Owners set a mower's cutting height with this knob, which they find under a hatch. Heights are from the face of the bearing on which it stands.

- Spindle: 12 mm across with two flats 9 mm apart, tapering slightly, 27.8 mm high. At the foot the flats run out in an 18 degree cone. Its end takes a 3.9 x 13 mm screw.
- Bearing: its face is a ring round the spindle's O-ring, 16 mm across inside and 19.9 mm outside.
- Six settings at every 60 degrees, 5 mm of cutting height each; the user must see which one is set against a fixed mark behind the knob.
- Torque by hand: up to 0.5 N m, with wet or gloved fingers.
- Room: 43 mm across, because the hatch's hinge closes round it, and 42 mm high.
- Rain and sun reach it while the hatch is open.
- Quantity: 10,000 a year.

Grip and a readable scale shape this part. ASA keeps its colour in the sun, and one injection moulding includes the scale.

The knob is 40 mm across, so 0.5 N m takes 25 N at the rim. Ten flutes give wet fingers a hold. It is a hollow cup with a 3 mm skirt round a central hub, since a solid knob of this size would sink and cool slowly.

The hub, 16.8 mm across at its foot, stands on the inner 0.4 mm of the bearing's face, while the skirt ends 2 mm higher and can't rub. Its bore repeats the spindle's flats and cone with 0.15 mm of play. The flats bear over some 21 mm, at about 1 MPa under full torque.

The screw's head sits in a 10 mm counterbore on a 3 mm floor. On top, six ticks 0.4 mm deep mark the settings. They shorten from 10.5 to 2.5 mm as the cut gets lower, so the scale needs no print that could wear off.

The two flats also let the knob go on half a turn round, which can put the scale 15 mm out. A bore that fits one way only wouldn't prevent this, because the spindle's gear meshes with the height screw's pinion equally well at every setting. So the scale is set when the mower's lid goes on, with bearing and knob already in it: the cutter must be at its highest, and the longest tick must point straight back, where the mark will be. The knob may then sit either way round on its flats.

The finished mower is checked too: with the cutter at its highest, the longest tick must point to the mark. If it points the opposite way, the knob must be unscrewed and put on half a turn round. If it points anywhere else, the lid must come off and the gears be meshed anew.

The model, in CadQuery:

```python
"""Height knob. A fluted cup; its hub stands on the bearing, at z = 0."""

import math
import cadquery as cq

WALL, THIN, DRAFT, LEAST_DRAFT = 3, 2.5, 1, 0.55  # the floor under the screw's head, the knob's top; degrees
CLEAR = 4.4
CUT_RANGE = 25
KNOB_TEETH = 60
PINION_TEETH = 16
SCREW_LEAD = 8
KNOB_RANGE, SETTINGS = 360 * CUT_RANGE / SCREW_LEAD * PINION_TEETH / KNOB_TEETH, 6
SETTING_ANGLES = [90 + KNOB_RANGE * k / (SETTINGS - 1) for k in range(SETTINGS)]
RING_LEAD = 18
SPINDLE_D, SPINDLE_FLATS, SPINDLE_TOP, BUSH_TOP, KNOB_D, KNOB_TOP = 12, 9, 236, 208, 40, 246


def tan(degrees):
    return math.tan(math.radians(degrees))


def turned(*profile):
    """A solid of revolution about z, through (r, z)."""
    return cq.Workplane("XZ").polyline(profile).close().revolve(360, (0, 0, 0), (0, 1, 0))


def peg(d, z0, z1, draft=DRAFT):
    """A round boss or core pin, d across at z0, that narrows toward z1."""
    return turned((0, z0), (d / 2, z0), (d / 2 - abs(z1 - z0) * tan(draft), z1), (0, z1))


def rod(d, z0, z1):
    return peg(d, z0, z1, 0)


def tapered_flats(d, across, z0, z1):
    flats = cq.Workplane("XY", origin=(0, 0, z0)).rect(across, 2 * d).extrude(z1 - z0, taper=LEAST_DRAFT)
    return peg(d, z0, z1, LEAST_DRAFT).intersect(flats)


def on_level(z, r):
    """Selects the edges at this height that lie within r of the axis."""
    return cq.selectors.BoxSelector((-r, -r, z - 0.01), (r, r, z + 0.01), boundingbox=True)


def spindle_end(play, z0, z1):
    """The spindle above the bearing or, with play, the knob's bore for it. At the foot its flats run out in a cone."""
    r, ramp = (SPINDLE_D + play) / 2, (SPINDLE_D - SPINDLE_FLATS + 1) / 2
    return tapered_flats(SPINDLE_D + play, SPINDLE_FLATS + play, z0, z1).union(
        peg(2 * r, z0, z0 + ramp / tan(RING_LEAD), RING_LEAD)
    )


top, seat = KNOB_TOP - BUSH_TOP - 0.2, SPINDLE_TOP - BUSH_TOP - 0.2

flute = peg(11, top, top - 18).val()
flutes = cq.Workplane().polarArray(KNOB_D / 2 + 4.3, 0, 360, 10).eachpoint(lambda loc: flute.moved(loc))

result = (
    peg(KNOB_D, 2, top)
    .faces(">Z").edges().fillet(2)
    .cut(flutes)
    .cut(peg(KNOB_D - 6, 2, top - THIN))
    .edges(on_level(top - THIN, KNOB_D / 2 - 3)).fillet(THIN / 2)
    .union(peg(SPINDLE_D + 5.5, top - THIN, 0, 0.6))
    .edges(on_level(top - THIN, SPINDLE_D / 2 + 3)).fillet(THIN / 2)
    .cut(spindle_end(0.15, 0, seat))
    .cut(rod(CLEAR, seat, top))
    .cut(peg(10, top, seat + WALL))
)

for k, angle in enumerate(SETTING_ANGLES):  # a tick for each 5 of height, the longer the higher
    length = 10.5 - 1.6 * k
    tick = (
        cq.Workplane()
        .box(length, 1, 0.4, centered=(True, True, False))
        .translate((17 - length / 2, 0, top - 0.4))
        .rotate((0, 0, 0), (0, 0, 1), angle)
    )
    result = result.cut(tick)
```
